This plate is the floor of a toy claw's upper cage and takes the thrust of its water syringe. Datum: the syringe's axis.

- The 13.6 mm barrel passes through; its flange, 27.6 × 16 mm, pushes up on the underside with up to 25 N.
- Three walls, 2 mm thick, stand at 90°, 210° and 330°, inner faces at 30 mm radius. Each has a foot tongue 12.75 mm long, to be held by friction.
- Two lugs on each wall, centred 6.5 mm either side of its middle, have downward tabs 2 mm thick, from 32 to 34.5 mm radius. The floor must stop them moving outward.
- Three clips, 2 mm thick, at 30°, 150° and 270°, tie the floor to a plate below. Their throats stop at 35 mm radius. Barbs 0.4 mm high drop in between 31.3 and 29.5 mm. Each pulls with up to 8.4 N.
- Built by hand, without glue; splashed with water.
- 50,000 a year.

All the neighbours meet this floor through flat slots, so it is a laser-cut disc of 2 mm plywood, 75 mm across.

The barrel hole is 13.9 mm, which gives 0.3 mm of play and leaves the flange resting on wood all round. The wall slots are 12.5 × 2.2 mm: 0.25 mm shorter than the tongues for grip, and 0.2 mm wider than the sheet.

Each wall slot has two small branches for the lug tabs, reaching to 34.7 mm radius. Once the wall is down, the tabs can't move outward. The wood left outside a branch is only about 2 mm at its corner, the thinnest place in the part.

At each clip, a notch 2.5 mm deep brings the throat to 35 mm radius. A web of 3.5 mm follows, then a hole 2.5 mm long for the barb. The web is what the clip holds.

CAD program (CadQuery, mm):

```python
"""Upper floor. Floor of the upper cage; the barrel's finger flange bears on its underside."""

import cadquery as cq

SHEET = 2
SLIP = 0.2  # play of a tab, clip or barb in its slot, and of a tenon across the sheet, so that it grips by its ends only
FINGERS = 3
FINGER_AT = [90 + k * 360 / FINGERS for k in range(FINGERS)]
DISC_D = 75
BARREL_HOLE = 13.9  # takes the barrel of a 5 mL syringe with 0.3 of play
WALL_R = 30  # from the axis to the inner face of a wall
MORTISE = 12.5
LUG_TAB = 2.5  # under each lug, next to the wall; it stands in the floor, so that the lug can't be drawn out
FORK_PITCH = 13  # of the two upper lugs
NOTCH_DEEP = 2.5  # a clip is halved into the rims
CATCH_WEB, CATCH_L = 3.5, 2.5  # wood between a notch and the hole for the barb, and that hole's length
UPPER_CLIP_TURN = 60
FORK_V = FORK_PITCH / 2
NOTCH_R = DISC_D / 2 - NOTCH_DEEP
UPPER_LUGS_AT = [-FORK_V, FORK_V]


def wall_mortises(lugs_at):
    """The three tangential slots that take the walls' tenons; in a floor, each has a branch for every lug's tab."""
    slot = (
        cq.Workplane("XY")
        .rect(SHEET + SLIP, MORTISE)
        .extrude(SHEET)
        .pushPoints([(SHEET / 2 + (LUG_TAB + SLIP) / 2, v) for v in lugs_at])
        .rect(LUG_TAB + SLIP, SHEET + SLIP)
        .extrude(SHEET)
    )
    return (
        cq.Workplane("XY")
        .polarArray(WALL_R + SHEET / 2, FINGER_AT[0], 360, FINGERS)
        .eachpoint(slot.val())
    )


def clip_seats(turn):
    """The three notches in a rim that take the clips, each with a hole behind it for a barb."""
    return (
        cq.Workplane("XY")
        .polarArray(NOTCH_R + NOTCH_DEEP, FINGER_AT[0] + turn, 360, FINGERS)
        .rect(2 * NOTCH_DEEP, SHEET + SLIP)
        .polarArray(NOTCH_R - CATCH_WEB - CATCH_L / 2, FINGER_AT[0] + turn, 360, FINGERS)
        .rect(CATCH_L, SHEET + SLIP)
        .extrude(SHEET)
    )


floor = (
    cq.Workplane("XY")
    .circle(DISC_D / 2)
    .circle(BARREL_HOLE / 2)
    .extrude(SHEET)
    .cut(wall_mortises(UPPER_LUGS_AT))
    .cut(clip_seats(UPPER_CLIP_TURN))
)

result = floor
```
